A removable cover on a small boat seals on the hatch rim below it. Inside the cover something must carry the seal and stop the long sides from bulging. 150 boats a year need it.

- Heights are from the keel. The cover is ABS. Inside, it measures 442 x 410 mm at z 178 and narrows upward by 3 degrees a side to z 203, where the walls turn inward. Its corners have a radius of about 10 mm. Formed covers vary a little in size.
- The seal is a self-adhesive hollow profile, 10 mm wide and 10 high, on a middle line of 416 x 384. It must be squeezed by 4 mm on the hatch rim at z 193.
- It pushes up with 80 N per metre.
- Wet surroundings, outdoors.

The seal needs a flat face at z 193 + 10 - 4 = 199, all round, tied to walls whose size varies. I cut it from 3 mm ABS sheet with a router, whose 6 mm cutter fits the inner corner's radius of 3 mm; a laser would melt the edges and give off poisonous fumes, hydrogen cyanide among them. ABS bonds well to the cover.

A closed frame would jam in a small cover and hang loose in a large one. So I split it into two identical pieces, 300 a year, each an L, two sides of the frame. Each is pushed against its own two walls, and the adhesive fills the 2 mm gaps at its ends. The L shapes also nest on the sheet.

The full frame measures 439.3 x 407.3 outside, which leaves 0.1 mm a side for the bond at its top edge. Inside it is 404 x 372, so the 10 mm seal lies wholly on it with 1 mm to spare.

The seal acts about 12 mm from the wall: 80 N/m x 0.012 m gives roughly 0.6 MPa in the sheet.

The model, in FreeCAD:

```python
"""Cover ledge, one of two identical halves. It is bonded inside the deckhouse, which is the cover, up against the knuckle, where the walls turn inward.

x and y start from the middle of the cover. z = 0 is the underside, which takes the seal and lies 199 mm above the keel. The other half is turned by 180 degrees about z.
"""

import math
import FreeCAD as App
import Part
from FreeCAD import Vector

WALL = 3
BOND = 0.1  # bond line
HOUSE_DRAFT = 3
COAMING_Z = 193
HOUSE_Z = 178
HOUSE_BASE = (448, 416)
BULB = 10
BULB_SQUEEZE = 4
LEDGE_Z, LEDGE_INSIDE, LEDGE_R, LEDGE_GAP = COAMING_Z + BULB - BULB_SQUEEZE, (404, 372), 11, 2  # it carries the seal and keeps the deckhouse's sides from spreading


def tan(degrees):
    return math.tan(math.radians(degrees))


def half_frame(size, radius, inside, inside_radius, thickness, gap):
    """Two sides of a frame. Each half is pushed against its own two walls, whatever their size, and adhesive fills the gaps at its ends."""
    (x, y), (u, v) = ([side / 2 for side in pair] for pair in (size, inside))
    corners = [(gap - x, v), (u, v), (u, gap - v), (x, gap - v), (x, y), (gap - x, y)]
    outline = Part.makePolygon([Vector(*c) for c in corners + corners[:1]])
    half = Part.Face(outline).extrude(Vector(0, 0, thickness))
    for r, places in ((inside_radius, [(u, v)]), (radius, [(x, y), (gap - x, y)])):
        middles = [Vector(*p, thickness / 2) for p in places]
        edges = [e for e in half.Edges if any(e.CenterOfMass.distanceToPoint(m) < 0.01 for m in middles)]
        half = half.makeFillet(r, edges)
    return half


inset = WALL + BOND + (LEDGE_Z + WALL - HOUSE_Z) * tan(HOUSE_DRAFT)

result = half_frame([v - 2 * inset for v in HOUSE_BASE], LEDGE_R, LEDGE_INSIDE, WALL, WALL, LEDGE_GAP)
Part.show(result)
```
